A carbon brush of 6.9 x 10.9 mm, 12 mm long, has to slide freely toward a commutator of 16 mm radius as it wears, in a channel that also feeds it 14 A, and 25 A for 10 s. With distances taken outward from the motor's axis, a spring clip made for a 9 x 13 mm section brings the current at 22.5 mm, an insulating holder is moulded round the channel from 25 mm, and a screwed cap presses the brush's contact plate on its outer end at 34 mm. Carbon dust and about 100 °C surround it, and 20,000 are made a year.

The channel is a conductor as well as a slide, so it is brass: it carries current, doesn't rust and takes a spring contact well. The clip fixes 9 x 13 mm outside and the carbon needs 7 x 11 mm inside, which is a drawn rectangular tube with a 1 mm wall. Sawing it to length needs no forming tool.

- **Length:** 16.5 mm, from 17.5 to 34 mm. The inner end stays 1.5 mm off the commutator, so the carbon is guided close to where it rubs.
- **Play:** 0.1 mm on each side length lets the brush follow the commutator with little tilt.
- **Groove:** 3 mm wide and 0.5 mm deep across one outer face, centred at 29.5 mm. The holder's resin fills it, so the cap can't push the guide inward. Half the wall remains, and the bore stays smooth.

CAD program (OpenSCAD, mm):

```openscad
// Brush guide.

$fn = 96;
eps = 0.01;

guide_w = 9;
guide_h = 13;
guide_wall = 1;
guide_corner = 1.5;
guide_from = 17.5;
guide_to = 34;

// a groove that the holder fills, against the cap's thrust
guide_key_at = 29.5;
guide_key_w = 3;
guide_key_t = 0.5;

module guide_section(inset = 0) {
    offset(r = guide_corner - inset)
        square([guide_w - 2 * guide_corner, guide_h - 2 * guide_corner], center = true);
}

module guide_outside() {
    difference() {
        translate([0, 0, guide_from])
            linear_extrude(height = guide_to - guide_from)
                guide_section();
        translate([guide_w / 2, 0, guide_key_at])
            cube([2 * guide_key_t, guide_h, guide_key_w], center = true);
    }
}

module guide() {
    difference() {
        guide_outside();
        linear_extrude(height = guide_to + eps)
            guide_section(guide_wall);
    }
}

guide();
```
